The front half of a small robot gripper's housing carries everything else. Datum: midway between the ear pins, in the links' plane; x across, y up, z forward, in mm.
- Rear shell: meets at z = 0; M3 screws at (-25, -4.5), (0, 18.3), (0, -38.5). The first place also stops a link.
- Links sweep within z = 4.
- Ball bearings 13 × 5 at (±19, -22), from z = 5; 180 N each. The links' shafts in them are Ø6, up to 20.5 long, centred on z = 0.
- Ear pins Ø4, up to 14.5 long, centred on z = 0, at (±45, 0); 31 N.
- Servo 34 × 20 × 23, centred on (0, 0.6), from z = 4.4; needs air; M2 screws from the front at x = ±14, 7 either side of centre. Its flat lead, three 1 mm cores, leaves the back at x = -6.
- Board: back at z = 34.8; M2 screws at (±26, -36), (±26, -11); socket for the servo's lead on its back at (16.7, -23.5). Keys push on it at (0, -36.7) and (±12, -36.7), service switches at (±11.1, 5).
- Cover: seats at z = 25; M3 screws from behind at (±23.5, 6); catch windows in its lower wall (inner face y = -42.8) at x = ±13, z = 34.75 to 38.05.
- Knocks against tables; 1,500 a year.

So many bosses and seats in one piece, 1,500 times a year, call for injection moulding. PC takes the knocks. Walls are 2.5 mm, and 1.5 mm ribs tie the bearing bosses to the outer walls. The ears are thicker, 4.05 mm, to give the pins a seat, and may show sink marks.

Moulded holes have draft, so the bearing and pin seats are machined afterwards in one set-up, which keeps their axes parallel. The bearing seats are bored to 12.96 mm for a light press. The ear seats end at z = 7.3, which leaves room for the longest pin, and a 3 mm hole behind each shows its end.

Only the servo's back sits in a pocket. Below that, ribs guide it and air can pass. Pillars of 5.6 mm carry the board. The shell screws enter 7.2 mm posts with melted-in inserts, and the post at (-25, -4.5) doubles as the link's stop.

Two tapered hooks hold the cover's lower edge. Slots through the deck let the mould's core reach under their barbs, so they need no slide.

CAD program (build123d, mm):

```python
"""Front shell."""

from functools import cache
from math import acos, cos, radians, sin, tan
from build123d import *

EAR_X = 45  # ear pivot D, from the middle
SPAN_X, SPAN_Y = 26, 22  # from root pivot A to ear pivot D
ROOT_X, ROOT_Y = EAR_X - SPAN_X, -SPAN_Y  # root pivot A
WALL, RIB = 2.5, 1.5
DRAFT, FINE_DRAFT = 1.5, 0.6  # outer walls; ribs, bores and links
PLAY = 0.15  # round lips, keys and pocketed parts
LINK_HALF = 3.25  # half a link's thickness
PIN_D = 4
BUSH_FLANGE = 0.75
END_PLAY = 0.15  # on each side of a link
SLOT = LINK_HALF + BUSH_FLANGE + END_PLAY  # half the gap between the shells
EAR_SEAT_Z = 7.3
EAR_PIN_VIEW = 3  # the hole in which a pin's end shows
BEARING_D = 13
BEARING_W = 5
BEARING_Z = 5  # near face of each bearing
SHAFT_END = BEARING_Z + BEARING_W
SEAT_D, SEAT_BOSS_D, SEAT_RELIEF_D, SEAT_LEAD = BEARING_D - 0.04, 17, 10.6, 0.4
SHAFT_FLOAT = 0.5  # room at each end of a link's shaft
EAR_Z = 8.2
DECK_Z = 25
SHIELD = [(36.3, -46.6, 8), (36.3, -7.2, 5), (40.4, -2.4, 5), (33, 15.5, 35), (20, 27, 22)]  # raised body, right half
EARS = [(60.7, -8, 8), (43.7, 15.4, 10), (31, 17.8, 9), (24, 22.6, 2)]
CHEEKS = [(40, -54, 30), (40, -4, 12)]  # rim of the link slot
CHIN = [(21, -45, 17), (21, -9, 8)]  # where the cheeks' slope ends inside the body
SLOT_CUT = [(80, -80, 0), (80, 11, 0), (52, 11, 0), (37, 5.5, 0)]  # open to the links
CHEEK_Z, EAR_EDGE_R, EAR_BLEND_R, DECK_EDGE_R = 6.2, 1.2, 2.2, 1.5
EAR_HOLLOW = [(35.6, 1, 0), (35.6, 14.4, 1), (26, 16.8, 0)]  # cores the ears' roots
EAR_HOLE, EAR_HOLE_D = (40, 11), 5
LIP, LIP_H, LIP_FROM = 1, 1.5, 18.5  # tongue along the top seam
STOP_POST, TOP_POST, CHIN_POST, POST_D = (-25, -4.5), (0, 18.3), (0, -38.5), 7.2  # screw posts
M3_INSERT = 4
M2_INSERT = 3
INSERT_LENGTH = 4
SHORT_INSERT = 3
POST_BORE, POST_CORE_D = 7, 4.2
FACE_Z = 42
COVER_BASE = [(33.3, -45.5, 6.5), (33.3, 13.3, 7), (19, 22.6, 25)]
COVER_FACE = [(32.9, -45.1, 6.1), (32.9, 12, 6.5), (18, 20.5, 27)]
INNER_Z = FACE_Z - WALL
COVER_SLOPE = (COVER_BASE[2][1] - COVER_FACE[2][1]) / (INNER_Z - DECK_Z)  # of its top wall
COVER_SCREW = (23.5, 6)
TUBE_STEP_Z = 15
TUBE_CONE = 0.25
HOOK_X, HOOK_W, HOOK_Y, HOOK_Z, HOOK_TOP = 13, 6, -42.6, 35, 37.6  # two hooks hold the lower edge; their outer face and their catch
HOOK_ROOT, HOOK_TIP, BARB, HOOK_SLOT = 2.1, 1, 0.8, 1
SHUT_OFF = 3  # draft of the core's blades under the barbs, where they close on the cavity
BOARD_Z, BOARD_T = 36, 1.2  # its face toward the screen
BOARD_SCREWS = [(26, -36), (26, -11)]
BOARD_BOSS_D = 5.6
KEY_PROP, TOP_PROP, PROP_D = (6, -39), (16.3, 10.8), 2.4  # bear the push on the keys and the service switches
SERVO_HEADER = (16.7, -23.5)
MODULE = 1
TEETH, PINION_TEETH, PINION_SHIFT = 2 * ROOT_X // MODULE, 12, 0.35
PINION_ANGLE = 117
PINION_CENTRES = MODULE * ((TEETH + PINION_TEETH) / 2 + PINION_SHIFT)
PINION = (round(ROOT_X + PINION_CENTRES * cos(radians(PINION_ANGLE)), 3), round(ROOT_Y + PINION_CENTRES * sin(radians(PINION_ANGLE)), 3))
SERVO_L, SERVO_W, SERVO_H, SERVO_NOSE, SERVO_Z = 34, 20, 23, 9.5, 4.4
SERVO_X, SERVO_Y = PINION[0] + SERVO_NOSE - SERVO_L / 2, PINION[1]
SERVO_BACK = SERVO_Z + SERVO_H
SERVO_HOLES = [(SERVO_X + x, SERVO_Y + y) for x in (-14, 14) for y in (-7, 7)]
POCKET_WALL, GUIDE_Z, GUIDE_X = 1.7, 11, 9  # a shallow pocket holds its back; below that it stands in free air between ribs
POCKET_TOP = SERVO_BACK + POCKET_WALL
LEAD_X, LEAD_WINDOW, CORE_D = -6, (8.5, 9.5), 1  # its flat lead, three cores of AWG 26
TROUGH_FROM, TROUGH_TO, TROUGH_H = 5, 18, 2.5  # the lead is pressed in between two ribs on the deck
UP = (Align.CENTER, Align.CENTER, Align.MIN)


def both(*points):
    """Each point and its mirror image across the middle."""
    return [(side * x, y) for x, y in points for side in (1, -1)]


POSTS = [STOP_POST, TOP_POST, CHIN_POST]
ROOTS = both((ROOT_X, ROOT_Y))


def whole(half):
    """A symmetric outline from its right half."""
    return half + [(-x, y, r) for x, y, r in reversed(half)]


def outline(corners, z=0, inset=0):
    """The face inside anticlockwise rounded corners, at height z, drawn in all round by inset."""
    points, runs = [Vector(x, y, z) for x, y, _ in corners], []
    for k, point in enumerate(points):
        come, go = (point - points[k - 1]).normalized(), (points[(k + 1) % len(points)] - point).normalized()
        turn, left = acos(come.dot(go)), 1 if come.cross(go).Z > 0 else -1
        inward = (go - come).normalized()
        corner = point + inward * (left * inset / cos(turn / 2))
        r = max(corners[k][2] - left * inset, 0.2) if corners[k][2] else 0
        runs.append((corner - come * r * tan(turn / 2), corner + inward * r * (1 / cos(turn / 2) - 1), corner + go * r * tan(turn / 2)))
    edges = []
    for run, following in zip(runs, runs[1:] + runs[:1]):
        if run[0] != run[2]:
            edges.append(Edge.make_three_point_arc(*run))
        edges.append(Edge.make_line(run[2], following[0]))
    return Face(Wire(edges))


def lean(height, draft=DRAFT):
    """How far a drafted wall draws in over a height."""
    return abs(height) * tan(radians(draft))


def drafted(corners, z0, z1, draft=DRAFT, inset=0):
    """The two sections of a body that narrows from z0 to z1."""
    return [outline(corners, z0, inset), outline(corners, z1, inset + lean(z1 - z0, draft))]


def box_corners(x, y, width, height, r):
    return [(x + i * width / 2, y + j * height / 2, r) for i, j in ((1, -1), (1, 1), (-1, 1), (-1, -1))]


def post(places, d, z0, z1, mode=Mode.ADD, draft=FINE_DRAFT):
    """Round bosses or cored holes from their root at z0 to their end at z1, where they are d across."""
    radii = (d / 2 + lean(z1 - z0, draft), d / 2)
    with Locations(*[(x, y, min(z0, z1)) for x, y in places]):
        if draft:
            Cone(*(radii if z1 > z0 else radii[::-1]), abs(z1 - z0), align=UP, mode=mode)
        else:
            Cylinder(d / 2, abs(z1 - z0), align=UP, mode=mode)


def bore(places, d, z0, z1):
    """Straight holes between two heights."""
    post(places, d, z0, z1, Mode.SUBTRACT, draft=0)


def insert_holes(places, d, z0, z1):
    """Cored holes for heat-set inserts, d across at the mouth z0."""
    post(places, d - 2 * lean(z1 - z0, FINE_DRAFT), z0, z1, Mode.SUBTRACT)


def lead_in(places, d, z, way, size=0.3):
    """Chamfers the mouths of holes that open at z toward way, +1 or -1."""
    post(places, d, z, z - way * size, Mode.SUBTRACT, draft=45)


def rib(start, end, z0, z1, thickness=RIB):
    """A drafted rib between two points, from its root at z0 to its crest at z1."""
    a, b = Vector(*start), Vector(*end)
    side = (b - a).normalized().cross(Vector(0, 0, thickness / 2))
    loft(drafted([(p.X, p.Y, 0) for p in (a + side, b + side, b - side, a - side)], z1, z0, -FINE_DRAFT), ruled=True)


@cache
def shell_blank(depth):
    """What both shells share: raised body, ears, cheeks and chin, hollow and cut back for the links."""
    with BuildPart() as shield:
        loft(drafted(whole(SHIELD), 0, depth), ruled=True)
        fillet(shield.edges().group_by(Axis.Z)[-1], DECK_EDGE_R)
    with BuildPart() as chin:
        loft([*drafted(whole(CHEEKS), 0, CHEEK_Z), outline(whole(CHIN), depth - 0.5)], ruled=True)
        fillet(chin.edges().filter_by(Plane.XY).filter_by_position(Axis.Z, CHEEK_Z - 0.01, CHEEK_Z + 0.01), EAR_EDGE_R)
    with BuildPart() as blank:
        loft(drafted(whole(EARS), 0, EAR_Z), ruled=True)
        fillet(blank.edges().group_by(Axis.Z)[-1], EAR_EDGE_R)
        add(shield.part)
        on_ears = blank.edges().filter_by(Plane.XY).filter_by_position(Axis.Z, EAR_Z - 0.01, EAR_Z + 0.01)
        fillet([e for e in on_ears if shield.part.distance_to(e @ 0.5) < 0.001], EAR_BLEND_R)
        add(chin.part)
        loft(drafted(whole(SHIELD), 0, depth - WALL, inset=WALL), ruled=True, mode=Mode.SUBTRACT)
        loft([*drafted(whole(CHEEKS), 0, CHEEK_Z - 1, inset=WALL), outline(whole(CHIN), depth - WALL - 0.4, WALL - 0.8)], ruled=True, mode=Mode.SUBTRACT)
        loft(drafted(whole(SLOT_CUT), -1, SLOT), ruled=True, mode=Mode.SUBTRACT)
        loft(drafted(whole(EAR_HOLLOW), 0, EAR_Z - WALL), ruled=True, mode=Mode.SUBTRACT)
        post(both(EAR_HOLE), EAR_HOLE_D, EAR_Z, 0, Mode.SUBTRACT)
        post(both((EAR_X, 0)), EAR_PIN_VIEW, EAR_Z, EAR_SEAT_Z, Mode.SUBTRACT)
        bore(both((EAR_X, 0)), PIN_D, SLOT, EAR_SEAT_Z)
        lead_in(both((EAR_X, 0)), PIN_D, SLOT, -1)
    return blank.part


def seam_lip(z0, z1, play):
    """The tongue on the inner half of the top seam; with play, the rebate that takes it."""
    with BuildPart() as lip:
        loft(drafted(whole(SHIELD), z0, z1, inset=WALL - LIP - play), ruled=True)
        loft(drafted(whole(SHIELD), z0, z1, -DRAFT, inset=WALL + 3 * play), ruled=True, mode=Mode.SUBTRACT)
        with Locations((0, LIP_FROM - play, 0)):
            Box(2 * EAR_X, EAR_X, 4 * LIP_H, align=(Align.CENTER, Align.MIN, Align.CENTER), mode=Mode.INTERSECT)
    return lip.part


def bearing_seats(places, floor):
    """Bosses for 686 bearings, with a shoulder for the outer ring only. The seats are bored after moulding."""
    post(places, SEAT_BOSS_D, floor, BEARING_Z - SEAT_LEAD)
    bore(places, SEAT_D, BEARING_Z - SEAT_LEAD, SHAFT_END)
    lead_in(places, SEAT_D, BEARING_Z - SEAT_LEAD, -1, SEAT_LEAD)
    post(places, SEAT_RELIEF_D, SHAFT_END, max(floor, SHAFT_END + SHAFT_FLOAT), Mode.SUBTRACT)


def hook_slot(x):
    """The three sections of the slot through which the mould's core reaches under a hook's barb; above the deck it closes on the cavity."""
    tip = box_corners(x, HOOK_Y - HOOK_SLOT / 2, HOOK_W + 1, HOOK_SLOT, 0)
    return [outline(tip, HOOK_Z), *drafted(tip, DECK_Z, EAR_Z, -FINE_DRAFT, -lean(HOOK_Z - DECK_Z, SHUT_OFF))]


def hook(x):
    """A tapered arm on the deck; its barb catches 0.6 deep in a window of the cover's lower wall, and is pressed back from there."""
    side = [(HOOK_Y, DECK_Z), (HOOK_Y + HOOK_ROOT, DECK_Z), (HOOK_Y + HOOK_TIP, HOOK_TOP), (HOOK_Y + 0.1, HOOK_TOP),
            (HOOK_Y - BARB, HOOK_Z + 0.4), (HOOK_Y - BARB, HOOK_Z), (HOOK_Y, HOOK_Z)]
    with BuildPart() as arm:
        extrude(Plane.YZ.offset(x) * outline([(y, z, 0) for y, z in side]), HOOK_W, both=True)
        loft(drafted(box_corners(x, HOOK_Y, HOOK_W, HOOK_W, 0), DECK_Z, HOOK_TOP, FINE_DRAFT), ruled=True, mode=Mode.INTERSECT)
    return arm.part


floor, board_back = DECK_Z - WALL, BOARD_Z - BOARD_T
pocket = box_corners(SERVO_X, SERVO_Y, SERVO_L + 2 * PLAY, SERVO_W + 2 * PLAY, 1)
with BuildPart() as shell:
    add([shell_blank(DECK_Z), seam_lip(0, -LIP_H, 0)])
    # Ribs under the deck; five of them guide the servo
    for side in (1, -1):
        rib((side * (SERVO_L / 2 - 1), COVER_SCREW[1]), (side * 35.2, COVER_SCREW[1]), floor, GUIDE_Z)
        rib((side * GUIDE_X, SERVO_Y + SERVO_W / 2 - 1), (side * GUIDE_X, 25), floor, GUIDE_Z)
        rib((side * ROOT_X, ROOT_Y), (side * 34.6, ROOT_Y), floor, EAR_Z + 2)
        rib((side * ROOT_X, ROOT_Y), (side * ROOT_X, -44.6), floor, EAR_Z + 2)
    rib((0, SERVO_Y - SERVO_W / 2 + 1), CHIN_POST, floor, GUIDE_Z)
    rib(*ROOTS, floor, EAR_Z + 2)
    rib(TOP_POST, (0, 25), floor, EAR_Z + 2)
    rib(ROOTS[1], STOP_POST, floor, EAR_Z + 2)
    rib(STOP_POST, (-35.6, STOP_POST[1]), floor, EAR_Z + 2)
    bearing_seats(ROOTS, floor)
    post(ROOTS, 3, floor, SHAFT_END + SHAFT_FLOAT)  # keeps each shaft from walking out
    # Locating ribs and hooks for the cover
    for x, y in both((COVER_BASE[0][0] - WALL - PLAY - RIB / 2, 1)):
        rib((x, y - 5), (x, y + 5), DECK_Z, DECK_Z + LIP_H)
    low, high = COVER_BASE[0][1] + WALL + PLAY + RIB / 2, COVER_BASE[2][1] - WALL - COVER_SLOPE * LIP_H - PLAY - RIB / 2
    for start, end in (((-7, low), (7, low)), ((-10, high), (-4, high)), ((4, high), (10, high))):
        rib(start, end, DECK_Z, DECK_Z + LIP_H)
    for x in (HOOK_X, -HOOK_X):
        add(hook(x))
        loft(hook_slot(x), ruled=True, mode=Mode.SUBTRACT)
    # Pocket for the servo's back, standing forward into the cover, and the trough for its lead
    loft(drafted(pocket, DECK_Z, POCKET_TOP, FINE_DRAFT, -POCKET_WALL), ruled=True)
    loft(drafted(pocket, SERVO_BACK, GUIDE_Z - 1, -FINE_DRAFT), ruled=True, mode=Mode.SUBTRACT)
    loft(drafted(box_corners(LEAD_X, SERVO_Y, *LEAD_WINDOW, 1.5), SERVO_BACK, POCKET_TOP), ruled=True, mode=Mode.SUBTRACT)
    bore(SERVO_HOLES, 2.4, SERVO_BACK, POCKET_TOP)
    for y in (SERVO_HEADER[1] + side * (3 * CORE_D + RIB + 0.1) / 2 for side in (1, -1)):
        rib((TROUGH_FROM, y), (TROUGH_TO, y), DECK_Z, DECK_Z + TROUGH_H)
    # Pillars and props for the board
    post(both(*BOARD_SCREWS), BOARD_BOSS_D, DECK_Z, board_back)
    insert_holes(both(*BOARD_SCREWS), M2_INSERT, board_back, board_back - SHORT_INSERT)
    post(both(*BOARD_SCREWS), 2.3, board_back - SHORT_INSERT, DECK_Z + 1, Mode.SUBTRACT)
    post(both(KEY_PROP), PROP_D, DECK_Z, board_back)
    post(both(TOP_PROP), PROP_D, POCKET_TOP, board_back)
    # Screw posts, cored from under the cover; the left one is also the open stop
    post(POSTS + both(COVER_SCREW), POST_D, floor, 0)
    insert_holes(POSTS, M3_INSERT, 0, INSERT_LENGTH)
    post(POSTS, 3.3, INSERT_LENGTH, POST_BORE, Mode.SUBTRACT)
    post(POSTS, POST_CORE_D, DECK_Z, POST_BORE + WALL, Mode.SUBTRACT)
    post(both(COVER_SCREW), 3.8, 0, TUBE_STEP_Z, Mode.SUBTRACT)
    post(both(COVER_SCREW), 3.3, DECK_Z, TUBE_STEP_Z, Mode.SUBTRACT)
    post(both(COVER_SCREW), 3.3, TUBE_STEP_Z, TUBE_STEP_Z + TUBE_CONE, Mode.SUBTRACT, draft=45)

result = shell.part
```
